The electronics at the foot of a surgeon's console need a housing. This piece is the right half of its wall. Datum: x = 0 in the console's middle, z = 0 on the base plate, y = 0 halfway through the box's depth, +y to the rear.

- The box is 600 mm wide and 280 mm deep, with 45 mm corners. A left half meets this one at x = 0, front and rear.
- A flat top lies on it at z = 278 and is joined to it.
- A round system socket, 24 mm, sits in the rear at x = 110, z = 100.
- Inside, a relay box reaches x = 290.
- A power supply inside is cooled by natural draught only. Fingers must stay out.
- It carries no load but kicks and cleaning.
- 40 a year.

This is a plain U-shaped wall, so flat sheet does it. I rout 3 mm ABS with all its openings, then bend it hot over a form at two corners of 45 mm outside radius. No mould is needed, and the sheet's own colour is the finish.

The inner face lies at x = 297, 7 mm clear of the relay. Each end stops 0.5 mm short of the middle, so the two halves never press on each other.

For the draught, the rear has two rows of six upright slots, one low at z = 55 and one high at z = 225. Each slot is 6 mm wide, too narrow for a finger, and 56 mm long, which gives about 20 cm² in and 20 cm² out. One more slot, 7 × 25 mm, lies in the side close under the top, where the warmest air gathers. All openings stay on the flats, clear of the bends. The socket's hole is 24.3 mm, as 24.0 mm would leave the socket's M24 thread no play.

Held at its top edge alone, the wall would fail against fingers and kicks: a push of 10 N at a lower corner by the middle would bend the sheet in by 15 mm or more. So this half carries a 3 mm ABS strip inside each seam, front and rear, 40 mm wide and 250 mm long, glued on from the top down. The left half is glued to the same strips. Under each strip a block has to stop the foot of both halves. I ask the base plate's designer for these two blocks, 60 mm wide, 10 mm deep and 20 mm high, screwed down at x = 0 with their outer faces at y = ±136.5. That leaves 0.5 mm of play to lower the box over them.

With strips and blocks, the 40 mm of doubled sheet at a seam spans 258 mm from block to top. Even without the sheet beside it, 10 N in its middle bends it by 10 × 258³ / (48 × 2200 × 720) = 2.3 mm. A kick of 100 N there stresses it to 100 × 258 / 4 / 240 = 27 MPa, and ABS yields at about 40. The halves move together, so no gap opens for a finger. Between block and corner the foot still gives about 5 mm under 10 N, reckoned as a beam 225 mm long and 100 mm high. It stays down on the plate, so no finger gets under it, and the power supply's mounting ears stop it after 6 mm.

The model, in build123d:

```python
"""Right box wall. Here z = 0 is the floor, 50 below the top of the base plate."""

import math
from build123d import *

SKIN = 3  # wall of the formed and printed covers
CUT = Mode.SUBTRACT
MIDDLE = [(0, 0)]
WAYS = {"+X": (1, 0, 0), "-X": (-1, 0, 0), "+Y": (0, 1, 0), "-Y": (0, -1, 0), "+Z": (0, 0, 1), "-Z": (0, 0, -1)}


def grid(us, vs):
    return [(u, v) for u in us for v in vs]


def both(size, middle=0):
    return (middle - size, middle + size)


def spot(axis, level, uv):
    """The point at level on an axis; uv are its other two coordinates, in the order x, y, z."""
    k = "XYZ".index(axis[-1])
    return Vector(*uv[:k], level, *uv[k:])


def across(axis, level):
    return {"X": Plane.YZ.offset(level), "Y": Plane.XZ.offset(-level), "Z": Plane.XY.offset(level)}[axis]


def belt(circles):
    """The arcs (x, y, r, start, sweep) of a line laid anticlockwise round circles; a negative r is a hollow corner."""
    normals = [math.atan2(b[1] - a[1], b[0] - a[0]) - math.acos((a[2] - b[2]) / math.dist(a[:2], b[:2]))
               for a, b in zip(circles, circles[1:] + circles[:1])]
    return [(x, y, r, a, (b - a) % math.tau - math.tau * (r < 0))
            for (x, y, r), a, b in zip(circles, normals[-1:] + normals, normals)]


def on_arc(arc, share):
    x, y, r, start, sweep = arc
    return Vector(x + r * math.cos(start + share * sweep), y + r * math.sin(start + share * sweep))


def eased(corners):
    """The circles that round the corners (x, y, r) of an anticlockwise polygon."""
    points, circles = [Vector(c[:2]) for c in corners], []
    for before, here, after, corner in zip(points[-1:] + points, points, points[1:] + points[:1], corners):
        a, b, r = (before - here).normalized(), (after - here).normalized(), corner[2] if len(corner) > 2 else 0
        centre = here + (a + b) * (r and r / abs(a.cross(b).Z))
        circles.append((centre.X, centre.Y, math.copysign(r, -a.cross(b).Z)))
    return circles


def oblong(u, v, r=0):
    return eased([(u[0], v[0], r), (u[1], v[0], r), (u[1], v[1], r), (u[0], v[1], r)])


def outline(circles):
    arcs, edges = belt(circles), []
    for arc, following in zip(arcs, arcs[1:] + arcs[:1]):
        if abs(arc[2]) > 1e-6:
            edges.append(Edge.make_three_point_arc(*(on_arc(arc, share) for share in (0, 0.5, 1))))
        edges.append(Edge.make_line(on_arc(arc, 1), on_arc(following, 0)))
    return Face(Wire(edges))


def slab(axis, span, circles, mode=Mode.ADD):
    """An outline, extruded along an axis over span."""
    extrude(across(axis, span[0]) * outline(circles), amount=span[1] - span[0], dir=WAYS["+" + axis], mode=mode)


def discs(axis, span, d, spots=MIDDLE, mode=Mode.ADD):
    with Locations(*[Plane(spot(axis, sum(span) / 2, uv), z_dir=WAYS["+" + axis]) for uv in spots]):
        Cylinder(d / 2, abs(span[1] - span[0]), mode=mode)


def holes(axis, span, d, spots=MIDDLE):
    discs(axis, span, d, spots, CUT)


def folded(axis, span, path, t, r, mode=Mode.ADD):
    """Sheet of thickness t that lies to the left of an open path, all of whose bends turn left with inside radius r."""
    (a, b), (y, z) = [Vector(p[:2]) for p in path[:2]], [Vector(p[:2]) for p in path[-2:]]
    left = lambda way: Vector(-way.Y, way.X).normalized() * t
    bends = eased([path[0][:2], *[(p[0], p[1], (p[2] if len(p) > 2 else r) + t) for p in path[1:-1]], path[-1][:2],
                   tuple(z + left(z - y))[:2], tuple(a + left(b - a))[:2]])
    count = len(path)
    inner = [(x, v, t - radius) for x, v, radius in reversed(bends[1:count - 1])]
    slab(axis, span, bends[:count + 1] + inner + bends[-1:], mode)


CASTORS = {125: (155, 12, 25), 100: (125, 12, 25), 70: (100, 22, 40), 32: (38, 10, 12)}  # wheel: height, stem, its length
INLET_CUT, SOCKET_D = (28, 20), 24  # IEC 60320 C14 snap-in cut-out; system socket


def inlet_cut(u, v):
    return oblong(both(INLET_CUT[0] / 2, u), both(INLET_CUT[1] / 2, v), 1)


def half_wrap(x, y, r, span, gap):
    """The right half of a cover that is bent hot round a column."""
    folded("Z", span, [(gap, -y), (x, -y), (x, y), (gap, y)], SKIN, r - SKIN)


SOLE_Z = (CASTORS[32][0], CASTORS[32][0] + 12)
BOX_X, BOX_Y, BOX_Z, BOX_R = 300, (230, 510), (SOLE_Z[1], 328), 45
BOX_PORT = (110, 150)
BOX_VENTS = grid(range(160, 241, 16), (105, 275))
SEAM_STRIP_W, SEAM_STRIP_L = 40, 250  # ends 8 above the base plate's block, which stops the foot of both halves
side = 1

half = (BOX_Y[1] - BOX_Y[0]) / 2
with BuildPart() as wall:
    half_wrap(BOX_X, half, BOX_R, BOX_Z, 0.5)
    for x, z in BOX_VENTS:
        slab("Y", (half - SKIN, half), [(x, end, 3) for end in both(25, z)], CUT)
    slab("X", (BOX_X - SKIN, BOX_X), [(half - BOX_R - back, BOX_Z[1] - 24, 3.5) for back in (8, 26)], CUT)  # vent under the top
    if side > 0:
        holes("Y", (half - SKIN, half), SOCKET_D + 0.3, [BOX_PORT])  # play for the socket's thread
        for y in both(half - 1.5 * SKIN):  # a strip glued inside each seam; the left half is glued to it too
            slab("Z", (BOX_Z[1] - SEAM_STRIP_L, BOX_Z[1]), oblong(both(SEAM_STRIP_W / 2), both(SKIN / 2, y)))
    else:
        slab("Y", (half - SKIN, half), inlet_cut(*BOX_PORT), CUT)
        mirror(about=Plane.YZ, mode=Mode.REPLACE)

result = wall.part
```
